An oven's door sits in an opening in a painted sheet-steel case. This part lines the opening's upright edge on the latch side, and hides the space between the case and the hot chamber.

- Opening 714 mm high. The case's front flange beside it is 74.5 mm wide; the part is fixed to the flange's inner face.
- The chamber's flange, at up to 220 °C, lies 43.1 mm behind that inner face when cold, and comes 1.1 mm forward as the chamber heats. Don't touch it.
- The door's edge passes 5.5 mm inside the opening's edge.
- A latch block 130 mm high, centred on the opening's height, comes forward through a notch in the case. Its near side is 4 mm outward of the opening's edge.
- No load beyond a knock from a tray.
- Finish must match the case.
- 150 a year.

Two faces are needed, one to fix and one to see, so this is a plain angle. I cut and bend it from 0.91 mm DC01, spot weld it behind the case's flange and powder coat the two together.

The visible leg is 40 mm deep. It ends 3.1 mm short of the chamber's flange when cold and 2 mm short when hot. A 42 mm leg would leave a narrower gap to see through, 1.1 mm when cold. But the flange comes forward by the same 1.1 mm at 220 °C, so that leg could touch it and lead heat into the paint. The fixing lip is 12 mm wide, enough for spot welds and hidden behind the flange. At 712 mm long, the angle has 1 mm free at top and bottom.

The lip would run into the latch block, whose near side is only 4 mm from the opening's edge. I therefore notch it over 137 mm at mid-height, which leaves 3.5 mm above and below the block. The notch takes away the lip, the bend and the first 3.6 mm of the leg. The rest of the leg runs through and keeps the piece in one.

The model, in CadQuery:

```python
"""Latch reveal. Its length, upright in the oven, lies along y from the opening's mid-height; +z is the oven's front.

z = 0 is the inner face of the case's flange, x = 0 the opening's edge, and +x leads away from the opening.
"""

import cadquery as cq

GA20 = 0.91

MOUTH_H = 714
REVEAL_D = 40  # ends 2 short of the chamber's flange when that is hot
REVEAL_LIP = 12
LATCH_BLOCK_H = 130


def angle(w, length, depth, t):
    """An angle along y with its heel on the y axis: one leg toward +x under z = 0, the other down."""
    return (
        cq.Workplane("XZ")
        .moveTo(w, 0)
        .lineTo(2 * t, 0)
        .tangentArcPoint((0, -2 * t), relative=False)
        .lineTo(0, -depth)
        .lineTo(t, -depth)
        .lineTo(t, -2 * t)
        .tangentArcPoint((2 * t, -t), relative=False)
        .lineTo(w, -t)
        .close()
        .extrude(length / 2, both=True)
    )


length = MOUTH_H - 2
notches = (0,)
notch = LATCH_BLOCK_H + 7

lining = angle(REVEAL_LIP, length, REVEAL_D, GA20)
for y in notches:
    lining = lining.cut(
        cq.Workplane("XY", origin=(0, y, 0)).box(3 * REVEAL_LIP, notch, 8 * GA20)
    )

result = lining
```
